This short piece finishes a long tubular drive shaft in a robot's forearm: it is welded to a tube of 54 mm outside and 41 mm inside diameter, whose end face is the datum and whose spigot, 46.96 mm across, stands 15 mm forward of it. A lip seal for a 50 mm shaft, 8 mm wide, runs on it from 39 mm, and a reducer's input gear with an internal spline of module 1 and 48 teeth, 47 mm across the tips, lies between 71 and 111 mm, where a smaller bore begins. It passes 76 N m at up to 1,240 rpm, must let the aluminium forearm grow by some tenths of a millimetre, and leaves a 38 mm inner shaft free; 3,000 a year.

A 47 mm socket, 16 mm deep, takes the tube's spigot and leaves 1 mm at its floor, so the end faces meet at the weld. Behind the socket the bore returns to 41 mm and clears the inner shaft.

The 54 mm outside steps down to 49.96 mm at 31 mm. This track reaches to 64 mm, well past both sides of the seal, and is ground after welding, because a lip follows a shaft badly that doesn't run true.

The spline's 48 teeth are hobbed from 76 to 110 mm. They slide in the gear, which takes up the forearm's growth, and stop 1 mm before the smaller bore. Before them a 44 mm neck, 12 mm long, lets the hob run out without touching the seal's track.

That neck is the weakest section, with a 1.5 mm wall. At 76 N m it sees 18 MPa, little for 42CrMo4.

The model, in CadQuery:

```python
"""J4 shaft end. z runs forward along the shaft; the datum, the tube's end face, lies at z = 874."""

import math
import cadquery as cq

SPLINE_PLAY = 0.03  # off the thickness of a shaft's teeth
SPLINE_ANGLE, SPLINE_SHIFT = 25, -0.5  # a gear hob's flanks for the 30 degrees of DIN 5480
SLIP = 0.04  # off a shaft that slides into its bore


def polar(radius, angle):
    return radius * math.cos(math.radians(angle)), radius * math.sin(math.radians(angle))


def flanks(teeth, count=3):
    """Points on each flank, anticlockwise."""
    low, high = SPLINE_SHIFT - 1.25, 0.6
    play = SPLINE_PLAY - 2 * SPLINE_SHIFT * math.tan(math.radians(SPLINE_ANGLE))
    radii = [teeth / 2 + low + (high - low) * k / (count - 1) for k in range(count)]
    return [[polar(r, 360 * k / teeth + side * math.degrees(tooth_angle(1, teeth, play, r, SPLINE_ANGLE))) for r in radii[::-side]]
            for k in range(teeth) for side in (-1, 1)]


def tooth_angle(module, teeth, backlash, radius, degrees=20):
    """Half the angle that an involute tooth spans at a radius."""
    pitch, rack = module * teeth / 2, math.radians(degrees)
    pressure = math.acos(min(1, pitch * math.cos(rack) / radius))
    return (math.pi * module / 2 - backlash) / (2 * pitch) + math.tan(rack) - rack - math.tan(pressure) + pressure


teeth = 48  # an involute spline of module 1, with a tooth on +x
tube, seat, neck, shaft = 54 / 2, (50 - SLIP) / 2, (teeth - 4) / 2, (teeth + 1) / 2  # radii; the hob runs out over the neck
bore, socket = 41 / 2, 47 / 2
chamfer = 0.9
SHAFT_SEAM, SHAFT_LAP = 600, 15  # each shaft is two lengths that fit the lathe, lapped, TIG-welded flush and straightened
seam, front = 274 + SHAFT_SEAM, 984
shoulder = seam + SHAFT_LAP + 1

profile = [
    (tube - chamfer, seam), (tube, seam + chamfer),
    (tube, 905 - chamfer), (tube - chamfer, 905),
    (seat, 905), (seat, 938 - chamfer), (seat - chamfer, 938),
    (neck, 938), (neck, 950),
    (shaft - chamfer, 950), (shaft, 950 + chamfer),
    (shaft, front - chamfer), (shaft - chamfer, front),
    (bore + chamfer, front), (bore, front - chamfer),
    (bore, shoulder + chamfer), (bore + chamfer, shoulder),
    (socket, shoulder), (socket, seam + chamfer), (socket + chamfer, seam),
]
end = cq.Workplane("XZ").polyline(profile).close().revolve(360, (0, 0), (0, 1))

# the gaps of the spline
outline = flanks(teeth)
gaps = cq.Workplane("XY", origin=(0, 0, 950)).circle(shaft + 1).moveTo(*outline[-1][-1])
for first, middle, last in outline:
    gaps = gaps.lineTo(*first).threePointArc(middle, last)
gaps = gaps.close().extrude(front - 950)

result = end.cut(gaps)
```
